Design the planet gear for the fast first stage of a small sealed gearbox; three share each stage.

- It meshes with a steel pinion of 12 teeth and a steel ring of 72, both of module 0.7 with a 20° pressure angle. The pinion's profile is shifted by +0.3.
- The planet's axis lies 14.7 mm from the pinion's.
- It turns on a plain plastic pin, 4.0 mm across and 7.1 mm long, at about 1,200 rpm.
- Between the motor plate and the carrier's disc there are 7.8 mm.
- At peak torque each mesh carries 9 N.
- It is greased once, for life. 24,000 a year.

The tooth count follows from the neighbours: (72 − 12) / 2 = 30. With the pinion shifted by +0.3, the planet takes −0.3, which keeps the 14.7 mm centre distance.

Nine newtons is little for a 7 mm face, so acetal will do. It runs quietly on steel and slides well on the pin, with a 4.1 mm bore. The width leaves 0.8 mm of end room in all.

A solid disc would shrink unevenly and spoil the teeth. I recess both sides by 2.2 mm, which leaves a 2.6 mm web, a hub wall of about 2 mm and a rim of 1.8 mm under the teeth. The mould fills through a ring gate round the bore, so the plastic flows outward evenly and the gear stays round. Chamfers at both ends help it onto its pin.

CAD program (FreeCAD, mm):

```python
"""Planet."""

import math
import FreeCAD as App
import Part
from FreeCAD import Vector

MODULE = 0.7
PLANET_TEETH = 30
GEAR_SHIFT = 0.3
GEAR_W = 7
PLANET_BORE = 4.1


def polar(r, degrees):
    return Vector(r * math.cos(math.radians(degrees)), r * math.sin(math.radians(degrees)), 0)


def cone(r0, r1, z, h):
    """A round of radius r0 at z and r1 at z + h; a negative h goes down."""
    return Part.makeCone(r0, r1, abs(h), Vector(0, 0, z), Vector(0, 0, math.copysign(1, h)))


def gear_outline(teeth, shift, tip, root, thin=0.06):
    """Involute teeth of 20 degrees, the first on +x; thin is taken off each for backlash."""
    alpha, pitch = math.radians(20), MODULE * teeth / 2
    base = pitch * math.cos(alpha)

    def involute(a):
        return math.tan(a) - a

    def half(r):
        thickness = MODULE * (math.pi / 2 + 2 * shift * math.tan(alpha)) - thin
        return math.degrees(thickness / (2 * pitch) + involute(alpha) - involute(math.acos(min(1, base / r))))

    radii = [max(base, root), (max(base, root) + tip) / 2, tip]
    pitch_angle = 360 / teeth
    edges = []
    for k in range(teeth):
        at = k * pitch_angle
        rise = [polar(r, at - half(r)) for r in radii]
        fall = [polar(r, at + half(r)) for r in reversed(radii)]
        gap = [
            fall[-1],
            polar(root, at + half(root)),
            polar(root, at + pitch_angle - half(root)),
            polar(radii[0], at + pitch_angle - half(radii[0])),
        ]
        edges.append(Part.Arc(*rise).toShape())
        edges.append(Part.LineSegment(rise[-1], fall[0]).toShape())
        edges.append(Part.Arc(*fall).toShape())
        edges += [Part.LineSegment(a, b).toShape() for a, b in zip(gap, gap[1:]) if a.distanceToPoint(b) > 1e-6]
    return Part.Face(Part.Wire(edges))


def gear(teeth, shift, z0, z1):
    pitch = MODULE * teeth / 2
    outline = gear_outline(teeth, shift, pitch + MODULE * (1 + shift), pitch - MODULE * (1.25 - shift))
    outline.translate(Vector(0, 0, z0))
    return outline.extrude(Vector(0, 0, z1 - z0))


def lead_ins(d, z0, z1, size=0.3):
    """The chamfers at both mouths of a bore."""
    return [cone(d / 2 + size, d / 2 - size, z, way * 2 * size) for z, way in ((z0, 1), (z1, -1))]


def make_planet():
    planet = gear(PLANET_TEETH, -GEAR_SHIFT, 0, GEAR_W)
    planet.rotate(Vector(0, 0, 0), Vector(0, 0, 1), 180 / PLANET_TEETH)
    for z, depth in ((0, 2.2), (GEAR_W, -2.2)):
        planet = planet.cut(cone(7.6, 7.5, z, depth).cut(cone(4, 4.1, z, depth)))
    planet = planet.cut(Part.makeCylinder(PLANET_BORE / 2, GEAR_W))
    for lead_in in lead_ins(PLANET_BORE, 0, GEAR_W):
        planet = planet.cut(lead_in)
    return planet


result = make_planet()
Part.show(result)
```
